This part carries everything on a robot tool that loads a mould. Datum: riser axis, top face; mm.

- Riser, above: spigot 60 × 4; M8 on 80 circle at 30, 150, 210, 330°; 8 dowel at 0°; air at radius 36, at 170, 190, 230, 250°.
- Stations, above: (−304, −63.5), (76, −63.5) at 57.5°; (304, 68.5), (−76, 68.5) at 237.5°. Each: M6 (±22, 9.5/39.5), 6 dowels (0, 5.5/39.5). Slide (±30, y to 14) and rail (−35/−22, 25–41) reach z −13. The side bar (−60/−32, 0–50) passes down beside the plate, and the cylinder's yoke (±29, −27/−1) rises in front of it to z −3. Two 4 mm air tubes go down through the plate at (73, 14) and (77, 17).
- Pin posts, below: (25.3, −212.5), (−25.3, 228.5); M6 on 40 circle at 0/90/180/270°, 6 dowels on 36 at 135/315°; stud enters 11.
- Manifold, below: M6 at ±22 along 30°.
- Sensor boxes, M4: (−29.3, −128), (−56.8, −80.3), (29.3, 144), (56.8, 96.3).
- Clips, M4: (−87.2, −43.6), (87.2, 59.6), (27.7, 88.8).
- Saddles, M3: (±188, 2/27).
- Cables: two of 5.5 mm come up through the plate near (3, 180).

Each pin takes 300 N up and sideways, 215 below the underside. Keep it light. Four yearly.

The seats are far apart and the loads are modest, so this is a flat plate with arms, milled from 20 mm 6061-T6 and anodised. The long arms are 55 wide. The pin arms are 60 wide and run at 60° to them.

Fourteen 30 mm holes take out 38 g each. Five of them also let the tubes and cables through. At a pin arm's middle hole, 120 mm from the pin, 30 × 20 of metal is left. Both 300 N loads together give (300 × 120 + 300 × 225) / 2000 = 52 N/mm², which 6061-T6 carries easily.

Pockets 9 deep under each station pad leave 2 mm above the slide and the rail. Deeper pockets under the outer pads only save weight.

The station dowel holes are 0.02 over size, so a station lifts off. Those for posts and riser are 0.02 under, and their dowels stay pressed in. A 12 mm deep recess gives each stud 1 mm of room.

The model, in CadQuery:

```python
"""Plate."""

import cadquery as cq
from math import cos, radians, sin, tan

UP = 1
DOWN = -1
PITCH = {2.5: 0.45, 3: 0.5, 4: 0.7, 5: 0.8, 6: 1, 8: 1.25, 10: 1.5, 16: 1.5}  # M16 is the fine thread
TAP_DRILL = {2.5: 2.05, 3: 2.5, 4: 3.3, 5: 4.2, 6: 5, 8: 6.8, 10: 8.5, 16: 14.5}
CLEARANCE = {2.5: 2.9, 3: 3.4, 4: 4.5, 6: 6.6, 8: 9}
COUNTERBORE = {2.5: 4.8, 3: 6, 4: 8, 6: 11, 8: 15}
LEAD_IN = 0.5
DOWEL = 6
TIGHT, EASY = -0.02, 0.02  # an m6 dowel is pressed into one piece and slips into the other
AIR_D, SEAL_SEAT_D, SEAL_SEAT_DEPTH = 4, 8, 1.2  # face seals, O-ring 5 x 1.5
PLATE_T = 20
ARM_ANGLE = -57.5
ARM_W, ARM_END, ARM_SHIFT, ARM_CORNER = 55, 365, 5.5, 50
PIN_ARM_W, PIN_ARM_ANGLE, PIN_ALONG, PIN_ACROSS, PIN_SHIFT = 60, 60, 25.3, 220.5, 8
CROTCH_R, HUB_R, PAD_R = 60, 21, 20
LIGHT_D, LIGHT_PITCH, LIGHT_FIRST, LIGHT_FROM_PIN = 30, 55, 105.5, 65
STATION_PITCH, STATION_OUTER, STATION_ACROSS, STATION_SHIFT = 380, 304, 66, 2.5
RELIEFS, RELIEF_DEPTH, RELIEF_R = [(45.5, 20), (-19, 46)], 9, 6.5  # their far corners: over the slide, and over the rail
BLOCK_THREAD, STUD_RECESS_D, STUD_RECESS_DEPTH = 13, 15, 12
SADDLE_AT, SADDLE_SHIFT, SADDLE_SCREW, SADDLE_THREAD = 188, 9, 12.5, 8
POCKET_DEPTH, POCKET_R = 15, 6.5  # weight relief
PAD_POCKET = [(31, 26), (76, 31), (56, 64), (31, 72)]
DISTRIBUTOR_AT, LEAD_CLIP_AT, TRUNK_CLIP_AT = (128, 5), (202.5, 22), (147.5, -15)  # under a pin arm, from its pin
CLIP_SCREW = 9
UNDER_THREAD = 11
BOLT_R = 40
FLANGE_DOWEL = 8
BOLT_ANGLES, DOWEL_ANGLE, AIR_ANGLES = (60, 120, 240, 300), 270, (80, 100, 140, 160)
RISER_SPIGOT_D = 60
RISER_SPIGOT_L = 4
RISER_SEAT_DEPTH = RISER_SPIGOT_L + 0.5
AIR_R = 36
RISER_SCREW_SINK = 9
BLOCK_W = 60
BLOCK_SCREWS = [(x, y) for y in (9.5, 39.5) for x in (-22, 22)]
BLOCK_DOWELS = [(0, 5.5), (0, 39.5)]
BAR_INNER = -BLOCK_W / 2
POST_BOLT_R = 20
POST_DOWEL_R = 18
POST_THREAD = 14
MANIFOLD_THREAD = 15
MANIFOLD_TURN = 300
MANIFOLD_SCREWS = [(-22, 0), (22, 0)]
HUB_SLEEVE_D = 9
HUB_SLEEVE_SEAT = 2.1


def polar(r, angle, about=(0, 0)):
    return (about[0] + r * cos(radians(angle)), about[1] + r * sin(radians(angle)))


def turned(point, angle, about=(0, 0)):
    c, s = cos(radians(angle)), sin(radians(angle))
    return (about[0] + c * point[0] - s * point[1], about[1] + s * point[0] + c * point[1])


def crossing(a, a_angle, b, b_angle):
    """Where two lines meet, each given by a point and a direction."""
    across = (b[0] - a[0]) * sin(radians(b_angle)) - (b[1] - a[1]) * cos(radians(b_angle))
    return polar(across / sin(radians(b_angle - a_angle)), a_angle, a)


STATION_SEATS = [((way * along, STATION_SHIFT - way * STATION_ACROSS), -ARM_ANGLE + (0 if way > 0 else 180))
                 for way in (1, -1) for along in (-STATION_OUTER, STATION_PITCH - STATION_OUTER)]
PIN_SEATS = [((way * PIN_ALONG, PIN_SHIFT - way * PIN_ACROSS), 180 - PIN_ARM_ANGLE + (0 if way > 0 else 180)) for way in (1, -1)]
LIGHT_HOLES = ([(way * (LIGHT_FIRST + k * LIGHT_PITCH), ARM_SHIFT) for way in (-1, 1) for k in range(4)]
               + [polar(LIGHT_FROM_PIN + k * LIGHT_PITCH, inward, at) for at, inward in PIN_SEATS for k in range(3)])
POST_SCREWS = [polar(POST_BOLT_R, a) for a in (0, 90, 180, 270)]
POST_DOWELS = [polar(POST_DOWEL_R, a) for a in (135, 315)]
FLANGE_SCREWS = [polar(BOLT_R, a) for a in BOLT_ANGLES]
FLANGE_DOWELS = [polar(BOLT_R, DOWEL_ANGLE)]
AIR_WAYS = [polar(AIR_R, a) for a in AIR_ANGLES]
SADDLE_SEATS = [(way * SADDLE_AT, ARM_SHIFT + SADDLE_SHIFT) for way in (-1, 1)]
SADDLE_SCREWS = [(0, -SADDLE_SCREW), (0, SADDLE_SCREW)]
DISTRIBUTOR_SCREWS = [(-LIGHT_PITCH / 2, 0), (LIGHT_PITCH / 2, 0)]
DISTRIBUTOR_SEATS = [(turned(DISTRIBUTOR_AT, inward, at), inward) for at, inward in PIN_SEATS]
CLIP_SEATS = [(turned(spot, inward, at), inward) for spot, (at, inward) in zip((LEAD_CLIP_AT, LEAD_CLIP_AT, TRUNK_CLIP_AT), (*PIN_SEATS, PIN_SEATS[1]))]
DISTRIBUTOR_THREADS = [turned(p, angle, at) for at, angle in DISTRIBUTOR_SEATS for p in DISTRIBUTOR_SCREWS]
CLIP_THREADS = [turned((0, -CLIP_SCREW), angle, at) for at, angle in CLIP_SEATS]


def at_stations(points):
    return [turned(p, angle, at) for at, angle in STATION_SEATS for p in points]


def at_pins(points):
    return [turned(p, 0, at) for at, _ in PIN_SEATS for p in points]


def at_saddles(points):
    return [turned(p, 0, at) for at in SADDLE_SEATS for p in points]


def at_hub(points, turn=0):
    return [turned(p, 90 + turn) for p in points]


def pilot_depth(size, depth):
    return depth + 3 * PITCH[size]


def drill(points, z, way, d, depth, lead_in=0):
    """The holes' volume, from height z along way."""
    holes = cq.Workplane("XY", origin=(0, 0, z)).pushPoints(points).circle(d / 2).extrude(way * depth)
    if lead_in:
        cone = cq.Solid.makeCone(d / 2 + lead_in, d / 2, lead_in, dir=cq.Vector(0, 0, way))
        mouths = cq.Workplane("XY", origin=(0, 0, z)).pushPoints(points).eachpoint(lambda loc: cone.moved(loc), True)
        holes = holes.union(mouths)
    return holes


def tap(points, z, way, size, depth, pilot=None):
    return drill(points, z, way, size, depth).union(
        drill(points, z, way, TAP_DRILL[size], pilot or pilot_depth(size, depth)))


def counterbore(points, z, way, size, sink, through):
    return drill(points, z, way, COUNTERBORE[size], sink).union(drill(points, z, way, CLEARANCE[size], through))


def outline(corners, z):
    """A closed wire at height z through corners (x, y) or (x, y, radius)."""
    arcs = []
    for before, corner, after in zip(corners[-1:] + corners[:-1], corners, corners[1:] + corners[:1]):
        at, radius = cq.Vector(*corner[:2]), sum(corner[2:])
        into = (at - cq.Vector(*before[:2])).normalized()
        out = (cq.Vector(*after[:2]) - at).normalized()
        if radius:
            half = into.getAngle(out) / 2
            reach = radius * tan(half)
            middle = at + (out - into).normalized() * (radius / cos(half) - radius)
            arcs.append((at - into * reach, middle, at + out * reach, radius))
        else:
            arcs.append((at, at, at, 0))

    last = arcs[-1][2]
    wire = cq.Workplane("XY", origin=(0, 0, z)).moveTo(last.x, last.y)
    for start, middle, end, radius in arcs:
        if (start - last).Length > 1e-6:
            wire = wire.lineTo(start.x, start.y)
        if radius:
            wire = wire.threePointArc((middle.x, middle.y), (end.x, end.y))
        last = end
    return wire.close()


def prism(corners, length):
    """A prism standing on the plate's underside."""
    return outline(corners, -PLATE_T).extrude(length)


def rounded(x0, x1, y0, y1, r):
    return [(x0, y0, r), (x1, y0, r), (x1, y1, r), (x0, y1, r)]


def plate_corners():
    """The plate's outline, counter-clockwise: for each half an outer pad, a pin arm and an inner pad."""
    corners = []
    for half, way in enumerate((1, -1)):
        edge = (0, ARM_SHIFT - way * ARM_W / 2)
        (outer, angle), (inner, _) = STATION_SEATS[2 * half:2 * half + 2]
        pin, inward = PIN_SEATS[half]
        first, second = (polar(PIN_ARM_W / 2, inward + side, pin) for side in (90, -90))
        outer_heel, inner_heel = (turned((BAR_INNER, 0), angle, at) for at in (outer, inner))
        corners += [
            (-way * ARM_END, ARM_SHIFT + way * ARM_W / 2, ARM_CORNER),
            crossing(outer_heel, angle + 90, (-way * ARM_END, 0), 90), outer_heel,
            (*crossing(outer, angle, edge, 0), PAD_R),
            (*crossing(first, inward, edge, 0), CROTCH_R),
            (*polar(-PIN_ARM_W / 2, inward, first), PIN_ARM_W / 2), (*polar(-PIN_ARM_W / 2, inward, second), PIN_ARM_W / 2),
            (*crossing(second, inward, inner_heel, angle + 90), HUB_R), inner_heel,
            (*crossing(inner, angle, edge, 0), PAD_R)]
    return corners


def plate_reliefs():
    """Two pockets under each pad: the slide rises into one, and the rail into the other when the station is lifted off its dowels"""
    return [[(*turned(c[:2], angle, at), c[2]) for c in rounded(BAR_INNER - 10, x, -20, y, RELIEF_R)] for at, angle in STATION_SEATS for x, y in RELIEFS]


def plate_pockets():
    """Weight relief under the outer pads"""
    return [[(*turned(c, angle, at), POCKET_R) for c in PAD_POCKET] for at, angle in STATION_SEATS[::2]]


plate = prism(plate_corners(), PLATE_T).cut(drill(LIGHT_HOLES, 0, DOWN, LIGHT_D, PLATE_T))

# Station pads
for corners in plate_reliefs():
    plate = plate.cut(prism(corners, RELIEF_DEPTH))
plate = (
    plate
    .cut(tap(at_stations(BLOCK_SCREWS), 0, DOWN, 6, BLOCK_THREAD))
    .cut(drill(at_stations(BLOCK_DOWELS), 0, DOWN, DOWEL + EASY, PLATE_T, LEAD_IN))
)
for corners in plate_pockets():
    plate = plate.cut(prism(corners, POCKET_DEPTH))

# Pin posts
plate = (
    plate
    .cut(tap(at_pins(POST_SCREWS), -PLATE_T, UP, 6, POST_THREAD, PLATE_T))
    .cut(drill(at_pins(POST_DOWELS), -PLATE_T, UP, DOWEL + TIGHT, PLATE_T, LEAD_IN))
    .cut(drill(at_pins([(0, 0)]), -PLATE_T, UP, STUD_RECESS_D, STUD_RECESS_DEPTH))
)

# Riser's seat and the four air ways
plate = (
    plate
    .cut(drill([(0, 0)], 0, DOWN, RISER_SPIGOT_D, RISER_SEAT_DEPTH, LEAD_IN))
    .cut(drill([(0, 0)], 0, DOWN, LIGHT_D, PLATE_T))
    .cut(drill(at_hub(FLANGE_DOWELS), 0, DOWN, FLANGE_DOWEL + TIGHT, PLATE_T, LEAD_IN))
    .cut(counterbore(at_hub(FLANGE_SCREWS), -PLATE_T, UP, 8, RISER_SCREW_SINK, PLATE_T))
    .cut(drill(at_hub(AIR_WAYS), 0, DOWN, AIR_D, PLATE_T))
    .cut(drill(at_hub(AIR_WAYS), 0, DOWN, SEAL_SEAT_D, SEAL_SEAT_DEPTH))
)

# Seats and threads for manifold, distributors, clips and saddles
plate = (
    plate
    .cut(tap(at_hub(MANIFOLD_SCREWS, MANIFOLD_TURN), -PLATE_T, UP, 6, MANIFOLD_THREAD, PLATE_T))
    .cut(drill(at_hub(MANIFOLD_SCREWS, MANIFOLD_TURN), -PLATE_T, UP, HUB_SLEEVE_D, HUB_SLEEVE_SEAT))
    .cut(tap(DISTRIBUTOR_THREADS + CLIP_THREADS, -PLATE_T, UP, 4, UNDER_THREAD))
    .cut(tap(at_saddles(SADDLE_SCREWS), -PLATE_T, UP, 3, SADDLE_THREAD))
)

result = plate
```
